Inside a robot's wrist, a short shaft passes the drive from a mitre gear to the reducer that turns the tool. Positions count along it from the point where the mitre gears' axes cross. The gear has a 6 mm bore with a 2 mm keyway, and its hub, with a 0.2 mm shim behind it, ends at 20.2 mm. A ball bearing of 12 × 24 × 6 mm sits from 22 to 28 mm and is the shaft's only one; the housing's bore before it is 22 mm. The reducer's case begins at 50 mm, and its 8 mm input shaft, with a 3 mm key, reaches back to 36 mm. Peak torque is 1 N·m, at up to 3,400 rpm, in grease. Build 400 a year.

One bearing can't hold a shaft straight, so the reducer's input has to steady the other end. I make that end a sleeve, bored 8 mm from 35 to 49 mm, which slides over the input shaft and leaves 1 mm free at each end. A 3 mm slot, open at the end, takes the key as the reducer is pushed in.

From the gear's end the shaft is 5.99 mm with a keyseat, then a 15 mm collar, then 12.01 mm for a light press in the bearing. The collar takes the gear's thrust through the shim and passes it to the bearing's inner ring. It clears the 22 mm bore.

The slot leaves the sleeve an open section, 11.2 mm outside with a 1.6 mm wall. At 1 N·m it sees about 43 MPa of shear, which suits C45. The shaft is turned and bored, and both key features are milled.

The model, in CadQuery:

```python
"""J6 shaft."""

import cadquery as cq

LIGHT_GRIP = 0.01
KEYS = {6: (2, 1), 8: (3, 1.4), 14: (5, 2.3), 16: (5, 2.3), 19: (6, 2.8), 38: (6, 1.6)}  # DIN 6885: width, depth in the hub; a shaft of 8 has a key of 3 here, and one of 38 a low key
KEY_TOP_PLAY = 0.2


class J6_UNIT:  # strain wave, size 14
    """Depths count back from the output face."""
    flange_to = 29
    length = 33
    bore = 8


WRIST_UNIT_SHAFT = 47
BEARINGS = {"688": (8, 16, 5), "6901": (12, 24, 6), "6810": (50, 65, 7), "6811": (55, 72, 9), "6813": (65, 85, 10)}  # bore, outside, width
NOSE_X = 54
MITRE_BACK = 20
MITRE_BORE = 6
MITRE_SCREW_Z = 16
MITRE_SHIM = (6, 12, 0.2)
GEAR_KEY_LONG = 6
J6_BEARING_X = 22


def slot(level, wide, start, end, height):
    """A keyseat along z in the +x side of a turned piece, its floor at the level."""
    return (
        cq.Workplane("YZ", origin=(level, 0, (start + end) / 2))
        .slot2D(end - start, wide, 90)
        .extrude(height)
    )


J6_OUTPUT_X = NOSE_X + J6_UNIT.flange_to


def key_top(shaft):
    return shaft / 2 + KEYS[shaft][1] - KEY_TOP_PLAY


def keyseat(shaft, middle, long):
    wide = KEYS[shaft][0]
    return slot(key_top(shaft) - wide, wide, middle - long / 2, middle + long / 2, wide)


MITRE_SHOULDER = MITRE_BACK + MITRE_SHIM[2]
GEAR_KEYSEAT = keyseat(MITRE_BORE, MITRE_SCREW_Z, GEAR_KEY_LONG)
J6_BEARING, J6_TAIL_X, J6_INPUT_X = BEARINGS["6901"], J6_OUTPUT_X - J6_UNIT.length, J6_OUTPUT_X - WRIST_UNIT_SHAFT

start, end = 9, J6_TAIL_X - 1
seat_end = J6_BEARING_X + J6_BEARING[2] + 1
bore_end = J6_INPUT_X - 1
gear_r = (MITRE_BORE - 0.01) / 2
collar_r = (J6_BEARING[0] + 3) / 2
seat_r = (J6_BEARING[0] + LIGHT_GRIP) / 2
tail_r = (J6_BEARING[0] - 0.8) / 2
bore_r = J6_UNIT.bore / 2
chamfer = 0.3
seat_chamfer = (seat_r - tail_r) / 3  # the step is too low for the full chamfer

profile = [
    (0, start),
    (gear_r - chamfer, start),
    (gear_r, start + chamfer),
    (gear_r, MITRE_SHOULDER),
    (collar_r - chamfer, MITRE_SHOULDER),
    (collar_r, MITRE_SHOULDER + chamfer),
    (collar_r, J6_BEARING_X - chamfer),
    (collar_r - chamfer, J6_BEARING_X),
    (seat_r, J6_BEARING_X),
    (seat_r, seat_end - seat_chamfer),
    (seat_r - seat_chamfer, seat_end),
    (tail_r, seat_end),
    (tail_r, end - chamfer),
    (tail_r - chamfer, end),
    (bore_r + chamfer, end),
    (bore_r, end - chamfer),
    (bore_r, bore_end),
    (0, bore_end),
]

result = (
    cq.Workplane("XZ")
    .polyline(profile)
    .close()
    .revolve(360, (0, 0, 0), (0, 1, 0))
    .cut(GEAR_KEYSEAT)
    .cut(slot(J6_UNIT.bore / 2 - 1, KEYS[J6_UNIT.bore][0], J6_INPUT_X, J6_TAIL_X + 2, 4))  # the reducer's key slides into the open slot
)
```
